First housing base of a valve terminal: it holds the power board and brings in the supply plug. 20,000 a year.

x from the left face, y from the module's front, z from the mounting plate; mm.
- Neighbours at x 0 and 50, 107 deep. M4 screws along x at y 7 and 100, z 9 clamp them with 700 N each.
- Openings left (earthing arm) and right (connector): y 76 to 93.4, z 11.5 to 29.5. The left gasket is 2 wide, its web 1.2 thick.
- The right neighbour has a 4 hole at y 7 and a slot at y 100, z 19.7, both through its 3 mm wall into pockets.
- Module cover on z 34: M3 screws at x 5 and 45, y 5.5 and 101.5; gasket web 1.2.
- Plug cover, 47.4 × 42, at y −27.7, centred on x 25, z 24.3; screws at ±18.8, ±13.2; gasket web 1.2. Four leads run from it to the board.
- Board underside z 16.4, screws at (37, 85) and (30, 56).
- IP65, −5 to 50 °C.

The base is a tray with a box in front, moulded in one piece so that no joint between them needs sealing. PA6-GF30 is stiff enough for the clamped faces and takes melted-in inserts.

The tray has a 2.5 mm floor and 3.4 mm side walls. The long screws run through blocks at its front and rear, outside the dry room, so their holes need no seals. The blocks are cored to avoid thick lumps.

The box's room is 42 mm wide and 36 mm high at most, and steps in round the four screw lumps. Behind it an opening leads the wires into the tray. The box's top slopes down to the tray's rim, which keeps it clear of the module cover.

Each gasket lies in a 1.2 mm recess, as deep as its web, so hard faces meet and limit the squeeze. Two posts carry the board at z 16.4. Two pips on the right, 3.92 mm across, line up the next base before the connectors meet.

CAD program (CadQuery, mm):

```python
"""Power base."""

import cadquery as cq

DRAFT = 0.5
DEPTH = 107
WEB = 1.2
PIP_D, PIP_L = 4, 3.8  # pips line each base up with the next before their connectors meet
INSIDE_R, RIB_R, CORNER_R = 1.2, 0.8, 1.6  # roots of walls and of ribs, and corners of pockets
MODULE = 50
BASE_H = 34
COVER_SCREWS = [(x, y) for x in (5, 45) for y in (5.5, 101.5)]
LINK_SCREWS, LINK_WALL, STANDOFF_L = [(7, 9), (100, 9)], 3, 20  # y, z of the long screws, and the length of the standoffs they end in, which can reach in from the right
LINK_PIPS = [(y, 19.7) for y, _ in LINK_SCREWS]
BUS_WINDOW, BUS_SEAL = (76, 93.4, 11.5, 29.5), (74, 95.4, 9.5, 31.5)
BASE_BOARD_Z = 16.4
BUS_Y = 85
BUS_POST = (37, BUS_Y)
POWER_POSTS = BUS_POST, (30, 56)
BOX_FACE = -27.7
BOX_HALF = 23.7
BOX_Z = 24.3
BOX_SCREWS = [(MODULE / 2 + u, BOX_Z + v) for u in (-18.8, 18.8) for v in (-13.2, 13.2)]
PLANES = {"X": "YZ", "Y": "XZ", "Z": "XY"}  # outlines across an axis are given in the other two coordinates


def rect(u0, u1, v0, v1, r=0):
    return poly([(u0, v0), (u1, v0), (u1, v1), (u0, v1)], r)


def poly(points, r=0):
    outline = cq.Sketch().polygon([*points, points[0]])
    return outline.vertices().fillet(r).reset() if r else outline


def discs(d, *centres):
    return cq.Sketch().push(centres).circle(d / 2).reset()


def prism(axis, a, b, *outlines, draft=DRAFT, r=0):
    """The outlines extruded along the axis from a to b, narrowing by the draft, with the edges at b rounded by r."""
    sign = -1 if axis == "Y" else 1
    solid = (
        cq.Workplane(PLANES[axis])
        .workplane(offset=sign * a)
        .placeSketch(*outlines)
        .extrude(sign * (b - a), taper=draft)
    )
    if r:
        solid = solid.faces((">" if b > a else "<") + axis).edges().fillet(r)
    return solid


def module_rim(inset):
    return rect(inset, MODULE - inset, inset, DEPTH - inset, 1)


def screw_corners(more=0):
    half = 6 + more
    centres = [(x + (2 if x > MODULE / 2 else -2), y + (2.4 if y > DEPTH / 2 else -2.4)) for x, y in COVER_SCREWS]
    return [rect(x - half, x + half, y - half, y + half, 3.5) for x, y in centres]


def link_base(open_sides, posts):
    """The tray under a module; the named sides (0 front, 1 rear) are ribbed."""
    top = BASE_H, BASE_H - WEB
    rim = prism("Z", *top, module_rim(1.1), draft=0).cut(
        prism("Z", *top, module_rim(2.3), draft=0).cut(prism("Z", *top, *screw_corners(-0.2), draft=0))
    )
    base = (
        cq.Workplane("XY")
        .box(MODULE, DEPTH, BASE_H, centered=False)
        .cut(rim)
        .cut(prism("Z", BASE_H, 2.5, rect(3.4, MODULE - 3.4, 12.8, DEPTH - 12.8, CORNER_R), r=INSIDE_R))
        .union(prism("Z", 2.5, BASE_BOARD_Z, discs(6.5, *posts)))
        .cut(prism("Z", BASE_BOARD_Z, 4, discs(2.4, *posts)))
        .cut(prism("Z", BASE_H, BASE_H - 7, discs(4, *COVER_SCREWS), draft=0))
    )
    for side, (face, way) in enumerate(((0, 1), (DEPTH, -1))):
        ys = sorted((face + 2 * way, face + 10.7 * way))
        tongue = sorted((face + 2.6 * way, face + 4.6 * way))
        base = (
            base.cut(prism("Z", 0, 13.8, rect(11, 16, *ys, CORNER_R), r=INSIDE_R))
            .cut(prism("Z", 0, 13.8, rect(18, MODULE - LINK_WALL + 0.1, *ys, CORNER_R), r=INSIDE_R))
            .cut(prism("Z", 0, 4.8, rect(2, 9, *ys, 1)))
            .union(prism("Z", BASE_H, BASE_H + 8, rect(9.3, MODULE - 9.3, *tongue, 0.5), draft=1))  # leads the module onto its socket
        )
        if side in open_sides:
            base = (
                base.cut(prism("Y", face, face + 10.5 * way, rect(9, 41, 25.5, 31, 1), r=RIB_R))
                .cut(prism("Y", face, face + 10.5 * way, rect(3, 47, 16, 23.5, 1), r=RIB_R))
                .cut(prism("Y", face, face + 2.5 * way, rect(29, 45, 3, 13, 1)))
            )
    for face, floor in ((0, 5), (MODULE, MODULE - 5)):
        base = base.cut(prism("X", face, floor, rect(*BUS_WINDOW, 1)))
    return (
        base.cut(prism("X", 0, WEB, rect(*BUS_SEAL, 2), draft=0))
        .cut(prism("X", 0, 18.5, discs(5.6, *LINK_SCREWS)))
        .cut(prism("X", MODULE, MODULE - STANDOFF_L - 0.5, discs(8.7, *LINK_SCREWS)))
        .cut(prism("X", MODULE, MODULE - 0.5, rect(DEPTH / 2 - 7, DEPTH / 2 + 7, -1, 3), draft=0))  # room for a gate scar on the right neighbour
        .union(prism("X", MODULE, MODULE + PIP_L - 0.8, discs(PIP_D - 0.08, *LINK_PIPS)))
        .union(prism("X", MODULE + PIP_L - 0.8, MODULE + PIP_L, discs(PIP_D - 0.2, *LINK_PIPS), draft=30))
    )


def box_block(depth, inset=0):
    """The outline of the box, extruded to the rear from the face of the box."""
    half, corner, crown = BOX_HALF - inset, 17.6 - inset, 21 - inset
    return (
        cq.Workplane("XZ", origin=(MODULE / 2, BOX_FACE, BOX_Z))
        .moveTo(half, corner)
        .threePointArc((0, crown), (-half, corner))
        .lineTo(-half, -corner)
        .threePointArc((0, -crown), (half, -corner))
        .close()
        .extrude(-depth)
        .edges("|Y")
        .fillet(1.5)
    )


def box_room():
    quarter = [(21, 9.5), (15.5, 9.5), (15.5, 16.5), (5, 18)]
    half = quarter + [(-u, v) for u, v in quarter[::-1]]
    return poly([(MODULE / 2 + s * u, BOX_Z + s * v) for s in (1, -1) for u, v in half], 1)


base = (
    box_block(-BOX_FACE)
    .cut(prism("X", 0, MODULE, poly([(0, BASE_H), (0, 47), (-11, 47), (-10.5, 42)]), draft=0))
    .cut(prism("X", 0, MODULE, poly([(0, 13.5), (-10, 13.5), (-15, 2), (0, 2)]), draft=0))
    .union(link_base((1,), POWER_POSTS))
    .cut(prism("X", 0, MODULE, poly([(0, 13.5), (0, 0), (0.2, 0)]), draft=0))
    .cut(prism("X", 0, 2.5, rect(2, 10.5, 13.4, 24, 1)))
    .cut(box_block(WEB, 0.9))
    .cut(prism("Y", BOX_FACE, -15.5, box_room()))
)
for floor, side, low, high in ((-9, 10, 20, 38.5), (-2.5, 4.2, 15.6, 33.5), (0.8, 4.4, 15.8, 31.3), (13.5, 4.6, 16, 25), (13.5, 9.5, 20, 31)):
    base = base.cut(prism("Y", -15.5, floor, rect(side, MODULE - side, low, high, 1)))  # the way of the power leads
base = base.cut(prism("Y", BOX_FACE, BOX_FACE + 19, discs(2.4, *BOX_SCREWS)))

result = base
```
